This removable cover closes the right front bay of a roaster's base, 430 mm wide and 250 mm high, and its face lies flush with the frame. Behind it are cables and warm air that must escape. Four tapped M4 tabs wait in the bay, 157 mm either side of the centre and 113 mm above and below it. The cover also carries the power selector, a 22 mm panel device with a dial 64 mm across, which the operator turns with the right hand. It gets knocked by feet and pans, and is wiped daily. 200 are made each year.

A flat sheet this size would drum and bend when kicked, so both upright edges are folded back 20 mm. The top and bottom stay plain. It is 304 stainless, 1.5 mm thick, punched from a sheared blank and then folded twice.

The face is 424 × 248 mm. That leaves 3 mm at each side and 1 mm above and below, so it drops into the bay without touching the paintless frame. Four 4.5 mm holes match the M4 tabs.

Fifteen louvres, three across and five high, fill the middle and end 117 mm from the centre. The selector's 22.3 mm hole is 156 mm to the right and 22 mm up. Its 64 mm dial then clears the nearest louvre by 7 mm, and the panel's edge by 24 mm.

CAD program (FreeCAD, mm):

```python
"""Front panel."""

import FreeCAD as App
import Part
from FreeCAD import Vector

SHEET = 1.5
BEND_R = 1.5  # inside radius
CLEAR = {3: 3.4, 4: 4.5, 5: 5.5, 6: 6.6, 8: 9, 10: 11, 14: 15.5}  # holes for screws
LENGTH = 1400
TUBE = 30
HEIGHT = 310
BAY_H = HEIGHT - 2 * TUBE
POST_X = (TUBE / 2, 925, LENGTH - TUBE / 2)
BAY_W = [b - a - TUBE for a, b in zip(POST_X, POST_X[1:])]
DOOR_DEEP = 20
LOUVRE, LOUVRE_PITCH, LOUVRE_COUNT = (42, 12, 5), (96, 32), (3, 5)
PANEL_W, PANEL_H, PANEL_SCREWS = BAY_W[1] - 2 * 3, BAY_H - 2, (314, 226)
SELECTOR_AT = (156, 22)
CONTROL_HOLE = 22.3


def rounded_block(wide, deep, radius):
    block = Part.makeBox(wide, PANEL_H, deep, Vector(-wide / 2, -PANEL_H / 2, -DOOR_DEEP))
    bends = [
        e for e in block.Edges
        if e.BoundBox.YLength > 1 and e.BoundBox.ZMin > -DOOR_DEEP + 1
    ]
    return block.makeFillet(radius, bends)


def front_pan():
    inside = rounded_block(PANEL_W - 2 * SHEET, DOOR_DEEP - SHEET, BEND_R)
    pan = rounded_block(PANEL_W, DOOR_DEEP, BEND_R + SHEET).cut(inside)
    holes = [
        (x * PANEL_SCREWS[0] / 2, y * PANEL_SCREWS[1] / 2, CLEAR[4])
        for x in (-1, 1)
        for y in (-1, 1)
    ]
    holes.append((*SELECTOR_AT, CONTROL_HOLE))
    return pan.cut([
        Part.makeCylinder(d / 2, DOOR_DEEP, Vector(x, y, -DOOR_DEEP))
        for x, y, d in holes
    ])


def prism(points, direction):
    return Part.Face(Part.makePolygon(points + points[:1])).extrude(direction)


blank = front_pan()

length, width, high = LOUVRE
ends = prism(
    [
        Vector(-length / 2, -width, 0),
        Vector(length / 2, -width, 0),
        Vector(length / 2 - high, -width, high),
        Vector(-length / 2 + high, -width, high),
    ],
    Vector(0, 2 * width, 0),
)
hood = prism(
    [
        Vector(-length / 2, -width / 2, 0),
        Vector(-length / 2, width / 2, 0),
        Vector(-length / 2, -width / 2, high),
    ],
    Vector(length, 0, 0),
).common(ends)
hoods = [
    hood.translated(Vector(
        (i - (LOUVRE_COUNT[0] - 1) / 2) * LOUVRE_PITCH[0],
        (j - (LOUVRE_COUNT[1] - 1) / 2) * LOUVRE_PITCH[1],
        0,
    ))
    for i in range(LOUVRE_COUNT[0])
    for j in range(LOUVRE_COUNT[1])
]

panel = blank.fuse(hoods).cut([h.translated(Vector(0, 0, -SHEET)) for h in hoods])

result = panel.removeSplitter()
Part.show(result)
```
